Each end of our butane tanks needs a fitting that connects a pipe to the dome. That makes four a year.

Use the outer face of the dome's flat as datum, with the tank's axis as centre.
- The flat is 52 mm across. The dome is 2.5 mm thick stainless steel there, with a 30 mm hole in the middle.
- The pipe is stainless steel, 6.35 mm outside with a 0.9 mm wall. It arrives along the axis, and its end sits 23 mm above the flat.
- The pipe starts to bend 41.5 mm above the flat, so the fitting must end before that.

The tank works at 4 bar and sees 10 g at launch. The joint must hold butane for two years in vacuum and can't be reached once the craft is closed. The fitting should centre itself in the hole while it is being joined.

The fitting is round throughout and must be joined for good to a stainless dome and pipe. I turn it from stainless steel 304 bar, from both ends, and weld it.

A spigot 29.8 mm across drops into the 30 mm hole and centres the boss. A 44 mm flange covers the hole's edge by 7 mm all round, and leaves 4 mm of the flat outside it for the weld bead.

From the 6 mm thick flange a cone narrows to a 16 mm stem. The stem's 6.4 mm socket takes 10 mm of pipe, down to a shoulder 23 mm above the flat. A 4 mm bore leads on into the tank. The stem ends 33 mm above the flat, 8.5 mm short of the pipe's bend.

The weld runs round the flange's edge, so the gas gets under the flange and pushes on the full 44 mm with 0.4 x 1521 = 608 N. That is only 4.4 N per mm of bead, so welding and handling set these sections.

CAD program (CadQuery, mm):

```python
"""Tank boss. The outer face of the dome's flat is at z = 2, and z points out of the tank."""

import cadquery as cq

TANK_BOSS = [(2, -1), (14.9, -1), (14.9, 2), (22, 2), (22, 8), (8, 15), (8, 35), (3.2, 35), (3.2, 25), (2, 25)]

piece = cq.Workplane("XZ").polyline(TANK_BOSS).close().revolve(360, (0, 0, 0), (0, 1, 0))

# outer edges of the spigot, the flange and the neck
piece = piece.faces("<Z").edges(cq.selectors.RadiusNthSelector(-1)).chamfer(0.3)
piece = piece.edges(cq.selectors.NearestToPointSelector((0, 0, 8))).chamfer(0.5)
piece = piece.faces(">Z").edges(cq.selectors.RadiusNthSelector(-1)).chamfer(1)

result = piece
```
